A robot joint has a greased reducer next to a dry motor and friction brake, and grease on the brake would let the arm fall. Design the wall between them. Datum: the reducer's rear face on the joint axis, z toward the motor.

The motor's case, of 6061 aluminium, has a recess there, 92 mm across and 1 mm deep, and behind it a 76 mm bore. The windings begin at z = 3.5. The reducer's flange covers everything outside 90 mm. Further in, its thin steel diaphragm lies 0.6 mm in front of the datum and is open inside 59.8 mm; that opening is free to z = −10. A hardened shaft collar, 32 mm across, passes through the middle at 3,030 rpm. The shaft seal is 32 × 42 × 4 mm, with its lip toward the grease. There is no load except the seal's drag. Make 150 a year.

There are only 3.5 mm between reducer and windings, but the seal alone is 4 mm wide. So the wall is a 3 mm disc, which stays 0.5 mm clear of the windings, with a boss that reaches 2.5 mm forward through the opening in the diaphragm. The boss is 47 mm across and leaves 6.4 mm all round.

The seal is pressed in from the motor's side, into a 42 mm seat, until it meets a 1.5 mm shoulder. The shoulder's 39 mm hole lets grease reach the lip.

The disc's 76.02 mm spigot is pressed into the case's bore, and its 1 mm rim lies in the recess under the reducer's flange. It therefore needs no screws and cannot walk out forward. Spigot and seal seat are turned in one set-up from 6061, so that the lip runs centred on the shaft. Aluminium expands with the case, which is aluminium too, and keeps its press fit when warm.

The part in CadQuery (millimetres):

```python
"""Large seal plate. The reducer's rear face, the brief's datum, lies at z = 31 here; z points toward the motor."""

import cadquery as cq

LEAD_IN = 0.5
PRESS = 0.02
SLIP = 0.1
race_d, flex_z = 88, 31
seal_d = 42
stator_d = 76
SHAFT_SEAL_W = 4
SEAL_PLATE_T = 3
SEAL_PLATE_RIM = 1


def half_section(corners):
    """(diameter, z) corners of a round piece, as a sketch to revolve about Z."""
    return cq.Workplane("XZ").polyline([(d / 2, z) for d, z in corners]).close()


shaft_seal_z = flex_z + SEAL_PLATE_T - SHAFT_SEAL_W
seal_boss_d = seal_d + 5

face, rear, front = flex_z, flex_z + SEAL_PLATE_T, shaft_seal_z - 1.5
rim, boss, spigot = race_d + 4 - SLIP, seal_boss_d, stator_d + PRESS

result = half_section([
    (seal_d - 3, front), (boss, front), (boss, face), (rim, face),
    (rim, face + SEAL_PLATE_RIM), (spigot, face + SEAL_PLATE_RIM),
    (spigot, rear - 0.3), (spigot - 2 * 0.3, rear),
    (seal_d + 2 * LEAD_IN, rear), (seal_d, rear - LEAD_IN),
    (seal_d, shaft_seal_z), (seal_d - 3, shaft_seal_z),
]).revolve(360, (0, 0, 0), (0, 1, 0))
```
